In a percolator, this part carries bursts of steam and water from a bell on the pot's floor to the lid, and holds up the coffee basket on the way. Heights are from the pot's base. The bell's collar has an 8.1 mm bore from 16.9 to 20.9 mm, with a 2 mm radius at its lower mouth, and the joint must stand washing and knocks. The basket slides on from above by a guide with an 8.4 mm bore; the throat of its flared lower end must stop at 115 mm, under about 3 N. Water stands 94 mm high, and the lid's underside is at 204 mm. Make 50,000 a year, for boiling coffee.

Stock aluminium tube does this with no added pieces. I use 3003-H14, 8 mm outside with a 0.8 mm wall. It fits the collar with 0.1 mm and the basket's guide with 0.4 mm of play.

The lower end is flared against the collar's rounded mouth, and a bead is upset just above the collar. The two clamp it without weld or glue. A second bead peaks at 113.5 mm, where the guide's flare comes to rest on it. Both beads are 0.8 mm high, so they stand 9.6 mm across and cannot enter the 8.4 mm bore. The flare widens the tube's outside by 22%, which a trial must prove.

The tip is at 188 mm, 16 mm under the lid, so the water strikes the lid and spreads. That is twice the water's height, so the rising mix must be less than half as dense as water.

The model, in CadQuery:

```python
"""Stem. The foot's collar is clamped between the flare and the lower bead; the upper bead carries the basket.

z = 0 is 17.55 mm above the pot's base.
"""

import math

import cadquery as cq

BODY_T = 0.8
RIM_GAP = 0.1  # for the trimming tolerance of the rims of foot and basket
FOOT_H = 16
COLLAR_H, COLLAR_BEND_R, FLARE_Z = 4, 2, 0.65  # drawn collar in which the stem is swaged, and where its flare lies in it
STEM_D = 8
TUBE_WALL = 0.8
STEM_TIP_Z = 188
BEAD, BEAD_R, BEAD_ROOT_R = 1.35, 1.3, 0.5  # 45 degree beads, 0.8 high once rounded
FLARE = 0.9
STOP_DROP = 1.5  # from the basket's seat down to the bead on which its centre tube rests
BASKET_Z = 113
BOSS_H = 2
FOOT_Z = BODY_T + RIM_GAP
STEM_Z = FOOT_Z + FOOT_H + FLARE_Z
SLEEVE_Z = BASKET_Z + BOSS_H


def rounded_profile(corners):
    """A closed section in XZ through corners of (radius from the axis, height, fillet radius)."""
    points = [cq.Vector(x, z) for x, z, _ in corners]
    profile = cq.Workplane("XZ").moveTo(*corners[0][:2])
    for i in range(1, len(corners)):
        p, fillet_r = points[i], corners[i][2]
        if fillet_r == 0:
            profile = profile.lineTo(p.x, p.y)
            continue
        back = (points[i - 1] - p).normalized()
        ahead = (points[(i + 1) % len(points)] - p).normalized()
        half = back.getAngle(ahead) / 2
        start = p + back * (fillet_r / math.tan(half))
        middle = p + (back + ahead).normalized() * (fillet_r / math.sin(half) - fillet_r)
        end = p + ahead * (fillet_r / math.tan(half))
        profile = profile.lineTo(start.x, start.y).threePointArc((middle.x, middle.y), (end.x, end.y))
    return profile.close()


d = STEM_D
length = STEM_TIP_Z - STEM_Z
flare_r = COLLAR_BEND_R
beads = [FOOT_Z + FOOT_H + COLLAR_H - STEM_Z, SLEEVE_Z - STOP_DROP - BEAD - STEM_Z]

r = d / 2
bore_r = r - TUBE_WALL
miter = TUBE_WALL * math.tan(math.radians(22.5))  # height between the outer and inner corners of a 45 degree bend
slant = TUBE_WALL / math.sqrt(2)

outside = [(r + FLARE, -FLARE, 0), (r, 0, flare_r)]
inside = [(r + FLARE - slant, -FLARE - slant, 0), (bore_r, -miter, flare_r + TUBE_WALL)]
for z in beads:
    outside += [
        (r, z, BEAD_ROOT_R),
        (r + BEAD, z + BEAD, BEAD_R),
        (r, z + 2 * BEAD, BEAD_ROOT_R),
    ]
    inside += [
        (bore_r, z + miter, BEAD_ROOT_R + TUBE_WALL),
        (r + BEAD - 2 * slant, z + BEAD, BEAD_R - TUBE_WALL),
        (bore_r, z + 2 * BEAD - miter, BEAD_ROOT_R + TUBE_WALL),
    ]
outside.append((r, length, 0))
inside.append((bore_r, length, 0))

result = rounded_profile(outside + inside[::-1]).revolve(360, (0, 0, 0), (0, 1, 0))
```
